A plate at each end of a servo motor's rotor keeps the core from creeping along the shaft and protects the magnets' thin glass band while the rotor is pushed into the stator against strong magnetic pull. The steel shaft's seat is 50.05 mm across; the band measures 92 mm and the stator's bore 94 mm. At the front, 6 mm ahead of the core, the shaft has a 56 mm collar. The rotor turns at 3,000 rpm and may reach 140 °C; two a motor make 4,000 a year.

Steel would bridge the magnets' ends and short part of their flux, so the plate is aluminium, 6061-T6. It is a plain ring, turned and bored from tube.

The outside is 93 mm: 0.5 mm a side proud of the band and 0.5 mm clear of the stator. If the rotor is pulled aside as it enters, the plate touches the teeth first and the band does not.

The bore is 49.93 mm, or 0.12 mm tight on the shaft. At 140 °C aluminium outgrows steel by about 0.07 mm, so the plate still grips and needs no screw or nut. It is heated to 190 °C for fitting, which opens the bore by 0.2 mm. The thickness of 6 mm fills the space between collar and core. All edges have 0.5 mm chamfers.

The part in build123d (millimetres):

```python
"""Rotor end plate."""

from build123d import *

LEAD_IN = 0.5
END_PLATE_D = 93  # 0.5 proud of the band: the leading plate keeps band and magnets off the teeth as the rotor goes in
END_PLATE_THICK = 6
END_PLATE_BORE = 49.93  # shrunk on at 190 C
ON_FLOOR = (Align.CENTER, Align.CENTER, Align.MIN)

with BuildPart() as plate:
    Cylinder(END_PLATE_D / 2, END_PLATE_THICK, align=ON_FLOOR)
    Hole(END_PLATE_BORE / 2)
    chamfer(plate.edges().filter_by(GeomType.CIRCLE), LEAD_IN)

result = plate.part
```
